Design the platform on top of a tracked sludge robot's chassis. Measure from the centre plane (x), the front track axle (y, aft) and the chassis sides' top edges (z). The sides are 9.5 mm plates, inner faces at x ±69.65, y −85 to 965. Tracks throw corrosive sludge at x 87 to 217 on both sides; they run round axles at y 0 and 684, 144 below, at 135 radius.

A 50 kg pump stands on slotted feet with M6 screws at x ±66, y 375, 391, 936 and 952. The camera arm's rail has pads, 76 × 30, at x 137, y −5, 140 and 530. M8 screw tips poke out below them, 19 either side of x 137, and a stud's tip at y 575. Six cover posts stand at x ±71 to 77, y 150, 590 and 860. Hoses rise within x ±40, y 60 to 680; two more swing at x 61, y 40 to 110. Others rise with the camera cables between the sides, ahead of y −15. A ribbed suction hose, 79 across, slopes over one track at x −148; its underside is 8 below the sides' top edges at y −70 and 8 above them at y −22. Twelve a year.

One sheet can be both platform and mudguard, so I laser-cut it from 6.35 mm stainless 304 and fold the guards on. There is no tooling to pay for at twelve a year, and the sludge rules out painted steel.

The plate is 420 wide over the tracks, from y −22 to 732. Between the tracks it starts at y −12, behind the hoses and cables that rise there. Behind y 732 it narrows to 160, just covering the chassis sides, because only the pump's rear feet and the last posts stand there. At each track end a flap folds down to follow the wheel: 18 degrees and then 24 more at the front, 21 degrees at the rear. The track's top passes 9 mm below the flat. The suction hose has less than 1 mm above the front flap at x −148 and would rub on it bare, so I put a 2 mm rubber chafe sleeve on the hose from y −80 to 0, slipped on before the hose is clamped. A lower flap would take its room from the track. The sleeve is over 1 mm thicker than the gap, so the hose presses on the flap through it, and it must be renewed before it wears through.

A slot 96 wide and 670 long lets the hoses up. It widens to x 68 at its front, where the two arm hoses swing. The eight pump holes are tapped M6, and 6.35 mm of plate gives them a thread about one diameter long. Plain 9 mm holes clear the screw tips and the stud under the arm's rail.

The model, in build123d:

```python
"""Deck."""

from build123d import *

T2 = 1.9
T3 = 3.04
T5 = 4.76
T6 = 6.35
T16 = 15.88
BEND_RADIUS = {T2: 1.9, T3: 3.8, T5: 6, T6: 9.6}
CLEAR = {6: 6.6, 8: 9, 10: 11, 12: 13.5}
DECK_REAR = 968
PUMP_FRONT = 200
HOUSING_L = 121
SEAL_PLATE_L = 16
CASING_Y = PUMP_FRONT + HOUSING_L + SEAL_PLATE_L
CASING_L = 277
STATOR_L = 260
STATOR_SEAT = 4
STATOR_Y = CASING_Y + 2 * T16 + CASING_L - STATOR_SEAT
OUTLET_Y = STATOR_Y + STATOR_L - STATOR_SEAT
FEET_Y = (CASING_Y - 8, OUTLET_Y - 8)
FOOT_SCREW_X = 66
FOOT_SCREWS_Y = (46, 62)
FOOT_SCREWS = [(s * FOOT_SCREW_X, y + d) for y in FEET_Y for d in FOOT_SCREWS_Y for s in (1, -1)]
ARM_X = 137
PAD_Y, RAIL_SCREW_X = (-5, 140, 530), 19
REST_Y = 575
CUT = Mode.SUBTRACT


def outline(*corners):
    """A face through corners (x, y), or (x, y, radius) where they are rounded."""
    with BuildSketch() as face:
        Polygon(*[c[:2] for c in corners], align=None)
        for x, y, radius in (c for c in corners if len(c) > 2):
            fillet(face.vertices().sort_by_distance((x, y, 0))[0], radius)
    return face.sketch


def fold(plane, a, b, angle, t):
    """The bend on edge a-b of a panel that lies to its left, and the plane of the flange beyond (y outward)."""
    a, b = plane.from_local_coords(a), plane.from_local_coords(b)
    middle, along, through = (a + b) / 2, (a - b).normalized(), plane.z_dir * t
    centre = middle + plane.z_dir * (t + BEND_RADIUS[t] if angle > 0 else -BEND_RADIUS[t])
    axis = Axis(centre, along if angle > 0 else -along)
    bend = Solid.revolve(Face(Wire.make_polygon([a, b, b + through, a + through])), abs(angle), axis)
    return bend, Plane(centre + (middle - centre).rotate(axis, abs(angle)), x_dir=along, z_dir=plane.z_dir.rotate(axis, abs(angle)))


def holes(d, *points):
    """Round holes in the open sketch."""
    with Locations(*points):
        Circle(d / 2, mode=CUT)


front, rear, edge, inner, tail = -22, 732, 210, 88, 80
half = (edge - inner) / 2
side = [(inner, -12, 3), (inner, front), (edge, front), (edge, rear), (inner, rear), (inner, rear - 10, 3), (tail, rear - 10, 3), (tail, DECK_REAR, 8)]
with BuildPart() as part:
    with BuildSketch():
        add(outline(*side, *[(-x, *rest) for x, *rest in reversed(side)]))
        add(outline((-48, 30, 20), (68, 30, 10), (68, 120, 20), (48, 140, 20), (48, 700, 20), (-48, 700, 20)), mode=CUT)  # wider where the arm's hoses swing
        holes(6, *FOOT_SCREWS)
        holes(CLEAR[8], (ARM_X, REST_Y), *[(ARM_X + s * RAIL_SCREW_X, y) for y in PAD_Y for s in (1, -1)])  # room for the screws' tips
    extrude(amount=T6)
    for x in (inner + half, -inner - half):  # mudguards over both ends of each track; the suction hose has a chafe sleeve where it crosses the right front one
        bent, flap = fold(Plane.XY, (x - half, front), (x + half, front), -18, T6)
        add(bent)
        extrude(flap * outline((-half, 0), (half, 0), (half, 60), (-half, 60)), T6)
        bent, lip = fold(flap, (half, 60), (-half, 60), -24, T6)
        add(bent)
        extrude(lip * outline((-half, 0), (half, 0), (half, 34, 8), (-half, 34, 8)), T6)
        bent, flap = fold(Plane.XY, (x + half, rear), (x - half, rear), -21, T6)
        add(bent)
        extrude(flap * outline((-half, 0), (half, 0), (half, 108, 8), (-half, 108, 8)), T6)

result = part.part
```
